Two of these pieces cross on a common pin to form the tongs of a drone's cargo hook, which the load itself pulls shut, and 100 are needed a year. With the common pin as datum and the tongs open, a link pulls on a second pin 20 mm to one side and 8 mm up, both pins being 4 mm in diameter, and the link's other end hangs on the load's line, 14 mm above the datum; above the claw each jaw keeps to its own side of the middle plane, within 3.1 mm, and shutting turns it about 31°. A sling up to 20 mm thick must enter between the open tips and must not slip out between the shut ones, each jaw carries 105 N in a hard climb, and the hook works outdoors in dust and rain.

Identical jaws that cross like pliers need a half lap at the pin. I mill them from 7075, since the lap and the curved claw leave little section.

Around the pins the jaw is 3 mm thick, which leaves 0.2 mm between the two. Further than 12 mm below the common pin it widens to 6.2 mm, so the sling has a broader seat.

The tip lies 13.5 mm to the side and 31.5 mm down when open, which leaves 27 mm between tips for a 20 mm sling. Each tip shuts 7.5° past the middle, half-lapped against the step of the other, so the sling lies on both claws.

With the jaws shut, the bow stands about 13 mm beside the load's line. The second pin then lies 13 mm beside the common pin and 17 mm above it, and its link leans 39° from upright, so that it pulls inward with 85 N as it lifts 105 N. This shuts the jaw with 105 N × 13 mm + 85 N × 17 mm = 2.8 N m, and the tips, 35 mm below the common pin, press on each other with about 80 N, which bends the bow the same way as the load does. Where it is nearly 7 mm wide and only 3 mm thick, 15 mm above the tips, 105 N × 13 mm + 80 N × 15 mm gives about 110 MPa, well within 7075. The pin holes are 4.1 mm.

The model, in build123d:

```python
"""Hook jaw. Half-lapped at its pin like a plier, and at its tip, which shuts against the step of the other claw; y is up."""

import math
from build123d import *

HOOK_PIN = 4
JAW_TAIL = (-20, 8)
JAW_TIP = (13.5, -31.5)
JAW_T = 3
JAW_GAP = 0.2
CLAW_LAP = 7.5  # degrees that each tip shuts past the middle, so that a sling lies on both claws
TOP = (Align.CENTER, Align.CENTER, Align.MAX)


def outline(corners, plane=Plane.XY):
    """A polygon through corners (x, y) or (x, y, radius)."""
    with BuildSketch() as shape:
        Polygon(*[c[:2] for c in corners], align=None)
        for radius in sorted({c[2] for c in corners if len(c) == 3}):
            places = [c[:2] for c in corners if c[2:] == (radius,)]
            fillet([v for v in shape.vertices() if any(math.dist(p, (v.X, v.Y)) < 0.001 for p in places)], radius)
    return plane * shape.sketch


def holes(plane, points, d, depth):
    with Locations(plane), Locations(*points):
        Cylinder(d / 2, depth, align=TOP, mode=Mode.SUBTRACT)


def level(z):
    return Plane.XY.offset(z)


def polar(r, angle):
    return r * math.cos(math.radians(angle)), r * math.sin(math.radians(angle))


JAW_SIDE = JAW_T + JAW_GAP / 2
LINK_WIDTH, CLAW_FROM = 9, -12
TIP_ANGLE = math.degrees(math.atan2(JAW_TIP[0], -JAW_TIP[1]))

tip_x, tip_y = JAW_TIP
heel = Vector(tip_x, tip_y) * 1.07
with BuildPart() as jaw:
    with BuildSketch() as plan:
        with BuildLine():
            ThreePointArc((0, 4.5), (26, -12), heel)
            Line(heel, JAW_TIP)
            ThreePointArc(JAW_TIP, (20, -14), (0, -4.5))
            Line((0, -4.5), (0, 4.5))
        make_face()
        Circle(5.5)
        SlotCenterPoint((JAW_TAIL[0] / 2, JAW_TAIL[1] / 2), JAW_TAIL, LINK_WIDTH)
    extrude(amount=JAW_SIDE, both=True)
    with Locations((0, CLAW_FROM, -JAW_GAP / 2)):
        Box(80, 40, 10, align=(Align.CENTER, Align.MIN, Align.MIN), mode=Mode.SUBTRACT)
    extrude(outline([(0, 0), (0, -60), polar(60, TIP_ANGLE + 2 * CLAW_LAP - 90)], level(-JAW_GAP / 2)), 10, dir=(0, 0, 1), mode=Mode.SUBTRACT)
    holes(level(0), [(0, 0), JAW_TAIL], HOOK_PIN + 0.1, JAW_SIDE)

result = jaw.part
```
